- Function: lock a crimped contact inside a solar connector housing when it is pushed in from behind, at any angle of turn, and hold it against an 80 N pull on its lead.
- Datum: the rear shoulder of the contact when home; distances run back toward the cable.
- Contact: 5.8 mm across at the shoulder, which runs all round; 4.2 mm barrel behind it. It can go 0.3 mm past home before it meets a stop in the housing.
- Housing: polycarbonate. Its bore is 8.2 mm at the datum, 8.9 mm at 10 mm and 9.2 mm at 26.3 mm. There a flat step leads out to a 10.6 mm seat.
- A rubber cable seal rests against the part at 27.5 mm.
- It goes in from behind, before the contact, and must then stay for good.
- One flame-retardant design for pins and sockets: 600,000 a year.

The pull tries to drag this sleeve out backward, so it needs a permanent joint to the housing. Making it of the same polycarbonate lets its flange be welded ultrasonically to the step. A pointed ridge, 0.3 mm high, melts to form the seam: 80 N over 31 mm of circumference is 2.6 N/mm.

Four tines, 10 mm long, lean in from the sleeve to 4.3 mm, just over the barrel. The 5.8 mm shoulder is wider than their hollow, so it bears on their side edges and spreads each by 0.83 mm; they then drop in behind it, whichever way the contact is turned. Spread, they measure 7.95 mm, inside the 8.2 mm bore. With their curved section, strain at the root is about 3 × 1.0 × 0.83 / 10² = 2.5%, acceptable for one insertion.

Under load the tines work in compression, straight back to the flange. The sleeve's wall is 1.15 mm, and its bore of 6.4 to 6.7 mm lets the contact through.

The slots open along the axis, so a simple injection mould makes it.

CAD program (build123d, mm):

```python
"""Retainer. One sleeve for pin and socket: four tines click in behind the contact's shoulder. The ridge on its flange melts as it is welded in.
The datum, the shoulder of the contact when home, is at z = 21 (CATCH_AT); the cable lies toward -z."""

from math import radians, tan
from build123d import *

DRAFT = 1
SPIGOT_L = 13.5
PILOT_L = 2.5
SEAT_D = 10.6
SEAT_L = 4.5
ROOM_D = 9.2
CATCH_AT = 21
PLAY = 0.1
CLAMP_AT = PILOT_L - SPIGOT_L
SEAL_AT = CLAMP_AT + SEAT_L
CONTACT_D = 5.8
BARREL_D = 4.2
FLANGE_L, RIDGE_H, RETAINER_WALL = 1.2, 0.3, 1.15
TINES, TINE_L, TINE_T, TINE_GAP = 4, 10, 1, 1
FLANGE_AT, TINE_AT = SEAL_AT + FLANGE_L, CATCH_AT - TINE_L
ROOM_MID_D = ROOM_D - (TINE_AT - FLANGE_AT) * tan(radians(DRAFT))
RETAINER_BORE = [(BARREL_D + PLAY, CATCH_AT), *[(d - 2 * (PLAY + RETAINER_WALL), z) for d, z in ((ROOM_MID_D, TINE_AT), (ROOM_D, SEAL_AT))]]


def turned(*profile):
    """A solid of revolution about z from (diameter, z) corners; a third number rounds the corner."""
    with BuildPart() as solid:
        with BuildSketch(Plane.XZ) as side:
            Polygon(*[(d / 2, z) for d, z, *_ in profile], align=None)
            for d, z, r in (corner for corner in profile if len(corner) == 3):
                fillet(side.vertices().sort_by_distance((d / 2, z))[0], r)
        revolve(axis=Axis.Z)
    return solid.part


flange_d, ridge_d = SEAT_D - 2 * PLAY, (SEAT_D + ROOM_D) / 2
with BuildPart() as sleeve:
    add(turned(*RETAINER_BORE, (flange_d, SEAL_AT), (flange_d, FLANGE_AT), (ridge_d, FLANGE_AT + RIDGE_H), (2 * ridge_d - flange_d, FLANGE_AT),
               (ROOM_D - 2 * PLAY, FLANGE_AT), (ROOM_MID_D - 2 * PLAY, TINE_AT), (BARREL_D + PLAY + 2 * TINE_T, CATCH_AT)))
    with BuildSketch(Plane.XY.offset(TINE_AT)), PolarLocations(CONTACT_D / 2, TINES, start_angle=45):
        Rectangle(BARREL_D, TINE_GAP)
    extrude(amount=TINE_L, taper=-DRAFT / 2, mode=Mode.SUBTRACT)

result = sleeve.part
```
